- Side wall of the chamber round a sweeper's main brush roller. Sizes are ahead of the rear axle (A) and above ground (H).
- Roller: 270 mm diameter, axis at A 400, H 135. It is changed by drawing it out sideways through this wall.
- The roller's swing frame pivots on a boss with a 20 mm spigot, welded in at A 590, H 150. Load there: up to 800 N, up or down.
- It meets a roof at H 377, a rear wall at A 247, and a front wall at A 550 that leans back above H 258. Below H 151 the front wall flares forward to A 603, and it ends at H 85.
- A hatch covers the opening from outside: three M6 screws at A 515 H 255, A 400 H 289 and A 275 H 270. Two 7.9 mm nut bodies on its back, at A 580 and A 262, H 65, locate it.
- Rubber skirts close the gap below H 50.
- 600 a year, left and right.

The wall must let the roller out and still carry its pivot. A 280 mm hole on the roller's axis gives 5 mm all round. It runs out through the bottom edge at H 50, so the plate ends in two legs. The rear leg narrows to 13 mm level with the axis, where the rear wall's weld backs it.

The plate is 4 mm S235, laser-cut. That gives four turns of M6 thread, so the hatch's screws need no nuts. At the pivot, 800 N on a 20 mm spigot presses with only 10 MPa.

The spigot's hole is 20.4 mm, to let the boss be set before welding. Two 9 mm holes take the nut bodies behind the hatch and so locate it.

The front edge runs forward round the pivot and the front wall's flare, and slopes back above, along the front wall. The plate is flat, so the same piece turned over fits the other side.

The model, in build123d:

```python
"""Chamber side, drawn flat: x is minus A, y is H, z is the thickness."""

import math
from functools import cache
from build123d import *

def sin(a):
    return math.sin(math.radians(a))


def tan(a):
    return math.tan(math.radians(a))


FRAME_Z = 380
ROLLER_D = 270
ROLLER = (-400, ROLLER_D / 2)
PIVOT = (-590, 150)
CHAMBER_T = 4
CHAMBER_X = (-550, -247)
CHAMBER_Z = 50
ROOF_T = 3
HATCH_D, HATCH_SCREWS = ROLLER_D + 10, [(-515, 255), (-400, 289), (-275, 270)]
SKIRT_SCREW_Z = 65
SIDE_SKIRT_SCREWS = (-580, -420, -262)
PIVOT_BOSS = [(30, 14), (20, CHAMBER_T + 0.5)]
CLEAR = {3: 3.4, 4: 4.5, 5: 5.5, 6: 6.6, 8: 9, 10: 11}


def outline(corners):
    """A flat face through corners (u, v) or (u, v, radius)."""
    spots, path = [Vector(c[0], c[1]) for c in corners], []
    for k, (corner, here) in enumerate(zip(corners, spots)):
        a, b = (spots[k - 1] - here).normalized(), (spots[(k + 1) % len(spots)] - here).normalized()
        if len(corner) > 2 and corner[2]:
            half, r = a.get_angle(b) / 2, corner[2]
            path.append((here + a * (r / tan(half)), here + (a + b).normalized() * (r / sin(half) - r), here + b * (r / tan(half))))
        else:
            path.append((here,))
    edges = []
    for this, after in zip(path, path[1:] + path[:1]):
        edges += [Edge.make_three_point_arc(*this)] if len(this) == 3 else []
        edges += [Edge.make_line(this[-1], after[0])] if (this[-1] - after[0]).length > 1e-6 else []
    face = Face(Wire(edges))
    return face if face.normal_at().Z > 0 else -face


def holes(spots, d, reach=13, on=Plane.XY):
    """Holes in the part that is being built, reach to each side of the plane on."""
    with Locations(on):
        with Locations(*spots):
            Hole(d / 2, reach)


CHAMBER_TOP = FRAME_Z - ROOF_T


@cache
def make_chamber_side():
    front, rear = CHAMBER_X
    with BuildPart() as plate:
        extrude(outline([(-614, CHAMBER_Z, 8), (rear, CHAMBER_Z), (rear, CHAMBER_TOP), (-475, CHAMBER_TOP), (front - 12, 265, 20), (front - 12, 190, 15), (-614, 172, 18)]), CHAMBER_T)
        holes([ROLLER], HATCH_D)
        holes([PIVOT], PIVOT_BOSS[1][0] + 0.4)
        holes([(x, SKIRT_SCREW_Z) for x in SIDE_SKIRT_SCREWS[::2]], CLEAR[8])
        holes(HATCH_SCREWS, 6)
    return plate.part


result = make_chamber_side()
```
